- Rigid hub cast into a soft polyurethane skateboard wheel; it holds two ball bearings.
- Bearings: type 608, 22 mm outside and 7 mm wide, pushed in by hand press from both ends and replaceable by the rider.
- A spacer holds their inner rings exactly 10 mm apart, so the set is 24 mm wide. The axle nut clamps inner rings and spacer. That force must not reach the balls.
- The spacer is 11.1 mm across and must turn freely inside the hub.
- The polyurethane, 70 mm across, surrounds the hub and must not slip or pull off it.
- Load: 500 N on the wheel, plus side force in a skid.
- Often soaked; the bearing fit must not change.
- 80,000 needed each year.

The bearing fit decides the material. PA6 takes up water and grows, which would upset a fit of a few hundredths, so I use PBT-GF30. It is injection moulded with stock left in the seats, which are then bored.

Each seat is 21.97 mm across, 0.03 mm under the bearing, with a 0.5 mm lead-in. It is 7.1 mm deep, which puts the shoulders 9.8 mm apart against the spacer's 10 mm. The nut therefore closes on the spacer before the shoulders can push the outer rings and load the balls sideways.

Between the seats the bore is at least 19.2 mm, well clear of the spacer.

To hold the polyurethane, a flange 40 mm across and 2.5 mm thick stands at mid-length, with eight 3.5 mm holes for the tyre to flow through. The sleeve is 26.5 mm across at its ends, which leaves 2.3 mm of wall round each bearing. It thickens slightly toward the flange for draft.

The part in CadQuery (millimetres):

```python
"""Wheel core. Two seats for 608 bearings, and a holed flange that keys the urethane."""

import cadquery as cq

BEARING_D = 22
BEARING_W = 7
BEARING_FIT = 0.03
SEAT_LEAD = 0.5
SPACER_L = 10
CORE_L = 2 * BEARING_W + SPACER_L
BORE_DEPTH = BEARING_W + 0.1  # the spacer takes the nut's force before the shoulders can load the balls
CORE_D, CORE_BORE, KEY_D, KEY_T, KEY_HOLE_D, KEY_HOLES = 26.5, 19.2, 40, 2.5, 3.5, 8

seat, middle = (BEARING_D - BEARING_FIT) / 2, CORE_L / 2
core = (
    cq.Workplane("XZ")
    .polyline([
        (seat + SEAT_LEAD, 0), (CORE_D / 2, 0), (CORE_D / 2 + 0.2, middle - KEY_T / 2), (KEY_D / 2, middle - KEY_T / 2), (KEY_D / 2, middle),
        (CORE_BORE / 2, middle), (CORE_BORE / 2 + 0.1, BORE_DEPTH), (seat, BORE_DEPTH), (seat, SEAT_LEAD),
    ])
    .close()
    .revolve(360, (0, 0, 0), (0, 1, 0))
    .mirror("XY", (0, 0, middle), union=True)
)
key_holes = (
    cq.Workplane("XY", origin=(0, 0, middle))
    .polarArray((KEY_D + CORE_D) / 4, 0, 360, KEY_HOLES)
    .circle(KEY_HOLE_D / 2)
    .extrude(KEY_T, both=True)
)

result = core.cut(key_holes)
```
